The stem is the upright swivel shaft of a robot's caster, and turns without limit. Heights count from the upper face of the fork's crown, a steel plate 4 mm thick with a 14.2 mm hole, to which the stem is joined for good. Two 12 × 28 × 8 ball bearings sit from 9 to 17 and from 51 to 59 mm, with a spacer between their inner rings; the stem must clamp this stack from both ends. The wheel's axle lies 45 mm behind the stem and 124 mm below the crown's face. When the wheel strikes a lip it feels 500 N upward and 375 N rearward together. The caster works outdoors, and two stems are needed a year.

At the lower bearing's middle the two forces add up: 500 N × 45 mm + 375 N × 137 mm = 74 N m. The bearing's bore holds the stem to 12 mm there, so it sees 74,000 / 170 = 435 MPa. Structural steel of 355 MPa would bend. I turn the stem from heat-treated 42CrMo4, which yields well above that, and preheat it for the weld.

A 14 mm spigot centres the stem in the crown, and a 28 mm collar lies on the plate and gives the weld a long seam. Above the collar a 15 mm shoulder ends at 9 mm. It touches only the lower bearing's inner ring, so the stack is clamped while the outer rings stay free.

The stem runs on at 12 mm through both bearings and ends at 79 mm. An M12 thread from 60 mm up takes a locknut over a shim and washer, with about 2 mm to spare.

The part in CadQuery (millimetres):

```python
"""Caster stem."""

import cadquery as cq

BEAM_Z = 258
BEAM_H = 50
FORK_T = 4
FORK_TOP = 224
STEM_D = 12
STEM_SPIGOT_D = 14
STEM_COLLAR_D = 28
STEM_RISE = BEAM_Z - BEAM_H / 2 - FORK_TOP
STEM_END = STEM_RISE + BEAM_H + 20
STEM_PROFILE = [(0, -FORK_T), (STEM_SPIGOT_D / 2 - 0.5, -FORK_T), (STEM_SPIGOT_D / 2, 0.5 - FORK_T), (STEM_SPIGOT_D / 2, 0), (STEM_COLLAR_D / 2, 0), (STEM_COLLAR_D / 2, 5), (STEM_COLLAR_D / 2 - 1, 6), (7.5, 6), (7.5, STEM_RISE), (STEM_D / 2, STEM_RISE),
                (STEM_D / 2, STEM_END - 1.2), (4.8, STEM_END), (0, STEM_END)]

result = cq.Workplane("XZ").polyline(STEM_PROFILE).close().revolve(360, (0, 0, 0), (0, 1, 0))
```
